This cap joins the shaft, the magnets and two propeller blades of a small outrunner motor. Datum: the shaft's axis, z = 0 at the top of the cap's rim and hub.

The shaft is pressed in from the top; its seat is 2.02 mm across and 2.6 long. The bearing's inner ring ends at z -3.0, with a spring washer, 0.2 mm high when fitted and 4 mm across, between it and you. The magnet ring is 18 mm outside and 16.6 inside, with its upper edge at z -1. Its magnets start at z -2.6 and clear the stator by 0.2 mm all round, so it must run true. The coils' tops reach z -2.05 between radii 4.1 and 6.3 mm.

Two blades swing on M1.6 shoulder screws, 11 mm apart. The shoulders bear at z 0.8, with 2.3 mm of thread below. At 13,000 rpm each blade pulls outward with 34 N. Peak torque is 10 mN m. Cooling air should pass through. Each aircraft has four: 400,000 a year.

At 400,000 a year a casting in A380 gives the open wheel shape directly, and only the fits and threads are cut. Plastic would creep under the shaft's press fit and the blades' pull.

The 0.2 mm air gap governs the machining. A spigot, 16.58 mm across and 1.5 long, centres the magnet ring; it is turned in one chucking with its shoulder, the hub's lower face and the 2.0 mm bore, so all run on one axis. The hub ends at z -2.8, on the washer.

Four spokes, 1.4 x 1.4 mm, leave the rest open for air. Two opposite spokes carry the blade pads, so the two 34 N pulls balance straight across the hub. The pads are 4.8 mm wide and 2.4 thick, which takes all the screw's thread. They end at z -1.6, 0.45 mm above the coils. The tapped holes go right through.

The model, in CadQuery:

```python
"""Bell cap."""

import math
import cadquery as cq

BELL_D = 18
RING_ID = 16.6
RING_TOP = -1
TUBE_TOP = -3.6
MOUNT_THREAD = 1.6
SHAFT_D = 2
BEARING_LIP = 0.6
WAVE_FITTED = 0.2
HUB_END = TUBE_TOP + BEARING_LIP + WAVE_FITTED
SPIGOT_D, SPIGOT_L, SPIGOT_LEAD_IN = RING_ID - 0.02, 1.5, 0.2      # centres the magnet ring; turned in one chucking with the shaft's seat
SPOKE_W, SPOKE_H, HUB_D, PAD_D, PAD_TOP, PAD_BOTTOM = 1.4, 1.4, 4.6, 4.8, 0.8, -1.6
PIVOT_R = 5.5


def slope(angle):
    return math.tan(math.radians(angle))


def twins(x, y):
    return [(x, y), (-x, y)]


def turned(points):
    """A profile of (radius, z) points revolved about Z."""
    return cq.Workplane("XZ").polyline(points).close().revolve(360, (0, 0, 0), (0, 1, 0))


def post(d, bottom, top, draft=3):
    """A boss, d across at RING_TOP, narrowing up and down by its draft."""
    r = d / 2
    return turned([
        (0, bottom),
        (r - (RING_TOP - bottom) * slope(draft), bottom),
        (r, RING_TOP),
        (r - (top - RING_TOP) * slope(draft), top),
        (0, top),
    ])


def spoke_bar(length, width, bottom, top, draft=3):
    """A bar across the bell, widest at RING_TOP, narrowing up and down by its draft."""
    low, high = 2 * (RING_TOP - bottom) * slope(draft), 2 * (top - RING_TOP) * slope(draft)
    return (
        cq.Workplane("XY", origin=(0, 0, bottom))
        .rect(length - low, width - low)
        .workplane(offset=RING_TOP - bottom)
        .rect(length, width)
        .workplane(offset=top - RING_TOP)
        .rect(length - high, width - high)
        .loft(ruled=True)
    )


# rim and skirt, with the turned spigot and its shoulder
bore, r, end = RING_ID / 2 - 1.1, SPIGOT_D / 2, RING_TOP - SPIGOT_L
cap = turned([
    (bore, RING_TOP),
    (bore - RING_TOP * slope(25), 0),
    (BELL_D / 2 + RING_TOP * slope(3), 0),
    (BELL_D / 2, RING_TOP),
    (r, RING_TOP),
    (r, end + SPIGOT_LEAD_IN),
    (r - SPIGOT_LEAD_IN, end),
    (bore + SPIGOT_L * slope(3), end),
])

# four spokes, hub and the two blade pads
bar = spoke_bar(RING_ID - 0.8, SPOKE_W, -SPOKE_H + RING_TOP * 0, 0)
cap = cap.union(bar).union(bar.rotate((0, 0, 0), (0, 0, 1), 90))
cap = cap.union(post(HUB_D, HUB_END, 0))
for x, y in twins(PIVOT_R, 0):
    cap = cap.union(post(PAD_D, PAD_BOTTOM, PAD_TOP).translate((x, y, 0)))

# shaft and mounting holes
cap = (
    cap.copyWorkplane(cq.Workplane("XY", origin=(0, 0, PAD_TOP)))
    .hole(SHAFT_D)
    .pushPoints(twins(PIVOT_R, 0))
    .hole(MOUNT_THREAD)
)

result = cap
```
